Design the white cover for a robot figure's left upper back, from the shoulder blade over the top of the shoulder to the neck opening.

Axes: x to the left and y backward from the trunk's axis; heights from the floor.

- Skin at the centre: y = 113 mm at height 1,385, 108 at 1,462, 101 at 1,497 and 80 at 1,547. The shoulder's top is at about 1,565.
- Neck opening: an ellipse centred on y = 9, with half axes of 96 across and 62 deep at 1,535, flaring to 141 and 112 at 1,610.
- Neighbours: lower back cover to 1,384.8; collar to y = 20; shoulder cap from x = 152; right-hand cover from x = -5, with a 10 mm dark line between.
- M4 bosses, reached from behind, square to the skin and with faces 3.9 mm under it: on the skin, x = 72 at 1,397, 16 at 1,520 and 134 at 1,510. The dark body is 4.5 mm under the skin.
- Handling loads only; three a year.

The skin here turns from upright to nearly level, so edges cut in one direction would come out blunt in one place and sharp in another. I cut the side, front and neck edges square to the surface, which gives the same 3 mm edge all along them.

The panel starts at 1,385.2 and spans x = 5 to 149. Over the shoulder it ends at y = 22. That leaves 0.4 mm to the lower cover, 3 mm to the cap and 2 mm to the collar. The neck edge follows the flared ellipse.

Three screws in a wide triangle hold a piece that curves both ways. Pads reach down to the bosses, 3.9 mm under the skin. Flat seats, 0.6 mm deep, take the heads and leave 3.3 mm of wall under them.

It is printed upright in resin, which needs no mould for this double curve, then sanded and painted white.

CAD program (FreeCAD, mm):

```python
"""Back upper panel left."""

import math
import FreeCAD as App
import Part
from FreeCAD import Vector

SHELL = 3
CORE_GAP = 1.5
CORE = SHELL + CORE_GAP  # depths under the white skin
SEAM = 0.8
SEAT_D, SEAT_DEEP, PAD_D, PAD_DEEP = 8.6, 0.6, 9.4, 3.9
CLEAR = {4: 4.5, 5: 5.5, 6: 6.6, 8: 9, 10: 11}  # ISO 273 medium
FAR = 400
TORSO = ((1000, -146, 146, -119, 106, 10, 2.3, 3.4), (1030, -156, 156, -128, 111, 10, 2.3, 3.6), (1065, -159, 159, -130, 112, 10, 2.3, 3.6),
         (1140, -154, 154, -132, 111, 14, 2.3, 3.7), (1240, -153, 153, -132, 112, 14, 2.3, 3.7), (1310, -158, 158, -133, 113, 10, 2.7, 3.4),
         (1385, -162, 162, -132, 113, 8, 2.8, 3.0), (1425, -166, 166, -125, 112, 10, 2.6, 2.7), (1462, -186, 186, -113, 108, 15, 2.15, 2.3),
         (1497, -208, 208, -96, 101, 18, 2.05, 2.1), (1526, -206, 206, -77, 89, 20, 2.0, 2.0), (1547, -184, 184, -66, 80, 25, 1.95, 2.1),
         (1564, -140, 140, -57, 72, 26, 1.8, 2.1), (1574, -88, 88, -53, 67, 20, 1.8, 2.1), (1587, -63, 63, -51, 63, 14, 1.9, 2.1),
         (1608, -53, 53, -53, 57, 6, 2.0, 2.0))
STERNUM_GAP = 10
CHEST_SEAM_Z = 1385
NECKLINE = ((1535, 96, 62), (1610, 141, 112))  # z, half width and half depth of the flared opening
NECKLINE_Y, CAP_X = 9, 152
BACK_EDGE = ((50, 1312), (FAR, 1312), (FAR, 1600), (22, 1600), (22, 1520), (58, 1440))
SCREWS = ((72, 1397), (16, 1520), (134, 1510))  # x and z, from behind


def eased(rows, step):
    """Rows at even steps along the surface, on curves through the given rows without overshoot, then smoothed twice."""
    pairs = list(zip(rows, rows[1:]))
    spans = [math.hypot(b[0] - a[0], max(abs(v - u) for u, v in zip(a[1:5], b[1:5]))) for a, b in pairs]
    rates = [[(v - u) / h for u, v in zip(a, b)] for (a, b), h in zip(pairs, spans)]
    slopes = [rates[0], *([2 * p * q / (p + q) if p * q > 0 else 0 for p, q in zip(a, b)] for a, b in zip(rates, rates[1:])), rates[-1]]
    count, out = max(round(sum(spans) / step), 12), []
    for i in range(count + 1):
        s, k = i * sum(spans) / count, 0
        while k < len(spans) - 1 and s > spans[k]:
            s, k = s - spans[k], k + 1
        t, h = s / spans[k], spans[k]
        out.append([(1 + 2 * t) * (1 - t) ** 2 * a + t * (1 - t) ** 2 * h * p + t * t * (3 - 2 * t) * b + t * t * (t - 1) * h * q
                    for a, b, p, q in zip(rows[k], rows[k + 1], slopes[k], slopes[k + 1])])
    for _ in range(2):
        out = [out[0], *([(p + 2 * q + r) / 4 for p, q, r in zip(*three)] for three in zip(out, out[1:], out[2:])), out[-1]]
    return out


def ring(row, angles):
    """Points round one row; angles count from the front toward +x."""
    z, x0, x1, front, back, widest, n_front, n_back = row
    points = []
    for angle in angles:
        s, c = math.sin(math.radians(angle)), math.cos(math.radians(angle))
        depth, n = (widest - front, n_front) if c > 0 else (back - widest, n_back)
        size = (abs(s) ** n + abs(c) ** n) ** (-1 / n)
        points.append(Vector((x0 + x1) / 2 + (x1 - x0) / 2 * s * size, widest - depth * c * size, z))
    return points


def form(rows, step=10, count=48):
    """The smooth surface through the rows."""
    rings = [ring(row, [180 + 360 * k / count for k in range(count)]) for row in eased(rows, step)]
    surface = Part.BSplineSurface()
    surface.approximate(Points=[[*points, points[0]] for points in rings], DegMin=3, DegMax=3, Continuity=2, Tolerance=0.04,
                        ParamType="ChordLength")
    return surface


def neckline():
    rims = [Part.Wire([Part.Ellipse(Vector(0, NECKLINE_Y, z), wide, deep).toShape()]) for z, wide, deep in NECKLINE]
    return Part.makeLoft(rims, True, True)


def rod(point, normal, d, start, end):
    return Part.makeCylinder(d / 2, end - start, point + normal * start, normal)


# The part of the skin that the panel covers
skin = form(TORSO)
x0, x1 = STERNUM_GAP / 2, CAP_X - SHELL
edge = [Vector(x0, y, z) for y, z in BACK_EDGE]
region = Part.Face(Part.makePolygon([*edge, edge[0]])).extrude(Vector(x1 - x0, 0, 0))
patch = skin.toShape().common(region).cut(neckline()).Faces[0]

# Where each screw leaves the skin, with the normal pointing outward
spots = []
for x, z in SCREWS:
    hit = Part.LineSegment(Vector(x, 0, z), Vector(x, FAR, z)).intersectCS(skin)[0][0]
    point = Vector(hit.X, hit.Y, hit.Z)
    normal = patch.normalAt(*skin.parameter(point))
    outward = math.copysign(1, normal.y)
    spots.append((point, normal * outward))

# The white shell, with every edge square to the surface, down to the chest seam
panel = patch.makeOffsetShape(-SHELL * outward, 1e-5, fill=True)
panel = panel.common(Part.makeBox(2 * FAR, 2 * FAR, FAR, Vector(-FAR, -FAR, CHEST_SEAM_Z + SEAM / 4)))

# A pad inside, a flat seat outside and a clearance hole for each screw
for point, normal in spots:
    panel = panel.fuse(rod(point, normal, PAD_D, -PAD_DEEP, -SHELL / 2 - SEAT_DEEP))
for point, normal in spots:
    panel = panel.cut(rod(point, normal, CLEAR[4], -CORE, CORE))
    panel = panel.cut(rod(point, normal, SEAT_D, -SEAT_DEEP, CORE))

result = panel
Part.show(result)
```
